Behind the door of a busway breaker box, this piece turns a shaft's 26.5° swing into 36 mm of travel at the steel bail that works the breaker, and it must slip over the bail's two lips as the door shuts. The shaft's end is 18 mm in diameter with flats 12 mm apart and 2.8 mm long, beside a bush face 2 mm behind the door; the lips run across the arm's path for 43 mm, with their middle about 80 mm above the shaft, measure about 18 mm over their outsides at 8 to 11 mm behind the door and 11 mm at their tips, and at ON one tip stands 5 mm behind the door. While the breaker resists, the outside that the arm pushes leans up to 31° from square to the door. The arm leans up to 18° from upright, a handle puts in 150 × 0.105 = 15.8 N m, and 1,500 are made a year for dry rooms.

An arm of 78 mm gives 2 × 78 × sin 13.25° = 36 mm of travel. Its end is a fork with two round lobes 20 mm apart. Leaning 18°, the lobes still leave 34 × cos 18° − 14 = 18.3 mm, so they do not pinch the lips. The lips' 11 mm tips enter the fork easily as the door shuts.

The arm steps 6 mm away from the door. A flat one would lie 2 to 5 mm behind the door, level with the very edge of the lip at ON, and would slip off it.

The lips push back with 15.8/0.078 = 202 N. A prong is 7.7 mm wide near its root, so it bends sideways with 202 × 20.5/(3.04 × 7.7²/6) = 138 MPa. The leaning lip also pushes it toward the door with 202 × tan 31° = 121 N, which adds 121 × 20.5/(7.7 × 3.04²/6) = 209 MPa. Together they make 347 MPa at the prong's corner, barely below the 355 MPa yield of S355. Before the cam is made, each prong should be widened outward to 10 mm near its root, which brings this down to 243 MPa.

The plate is laser-cut, joggled on the brake and zinc plated. At 3.04 mm it is thicker than the flats are long, so the shaft's washer clamps it tight.

The part in FreeCAD (millimetres):

```python
"""Cam. A fork whose round lobes straddle the bail's lips.

The shaft's axis is x = y = 0, and the arm points to +y. z = 0 is the face on the bush,
2 mm behind the door; -z leads away from the door.
"""

import math

import FreeCAD as App
import Part
from FreeCAD import Vector

PLATE = 3.04
CAM_ARM = 78
CAM_JOGGLE = 6
SHAFT_D = 18
FLATS = 12


def bent(path, t, width):
    """Sheet bent along its middle line; the inside radius is one thickness."""
    (y0, z0), (y1, z1), (y2, z2), (y3, z3) = path
    h = t / 2
    miter = h * math.tan(math.atan2(z1 - z2, y2 - y1) / 2)
    section = [
        (y0, z0 + h), (y1 + miter, z1 + h), (y2 + miter, z2 + h), (y3, z3 + h),
        (y3, z3 - h), (y2 - miter, z2 - h), (y1 - miter, z1 - h), (y0, z0 - h),
    ]
    points = [Vector(-width / 2, y, z) for y, z in section]
    sheet = Part.Face(Part.makePolygon(points + points[:1])).extrude(Vector(width, 0, 0))

    def bends(outside):
        middle = (z1 + z2) / 2
        return [
            e for e in sheet.Edges
            if e.BoundBox.XLength > width - 1
            and y0 + 1 < e.CenterOfMass.y < y3 - 1
            and (abs(e.CenterOfMass.z - middle) > t) == outside
        ]

    sheet = sheet.makeFillet(2 * t, bends(True))
    sheet = sheet.makeFillet(t, bends(False))
    return sheet


def keyed_hole():
    key = Part.makeCylinder(SHAFT_D / 2 + 0.05, 40, Vector(0, 0, -20))
    flats = Part.makeBox(FLATS + 0.1, 2 * SHAFT_D, 40,
                         Vector(-(FLATS + 0.1) / 2, -SHAFT_D, -20))
    return key.common(flats)


z = -PLATE / 2
cam = bent([(-20, z), (20, z), (40, z - CAM_JOGGLE), (90, z - CAM_JOGGLE)], PLATE, 50)

corners = [
    Vector(-17, -16, 0),
    Vector(17, -16, 0),
    Vector(24.5, CAM_ARM + 7, 0),
    Vector(-24.5, CAM_ARM + 7, 0),
]
plan = Part.Face(Part.makePolygon(corners + corners[:1])).extrude(Vector(0, 0, -20))
plan = plan.makeFillet(14, [e for e in plan.Edges
                            if e.BoundBox.ZLength > 19 and e.CenterOfMass.y < -15])

slot = Part.makeBox(30, 50, 20, Vector(-15, CAM_ARM - 25, -20))
slot = slot.makeFillet(6, [e for e in slot.Edges if e.BoundBox.ZLength > 19])
notch = Part.makeBox(34, 10, 20, Vector(-17, CAM_ARM, -20))
plan = plan.cut(slot).cut(notch)
for x in (-17, 17):
    plan = plan.fuse(Part.makeCylinder(7, 20, Vector(x, CAM_ARM, -20)))

cam = cam.common(plan).cut(keyed_hole())

result = cam
Part.show(result)
```
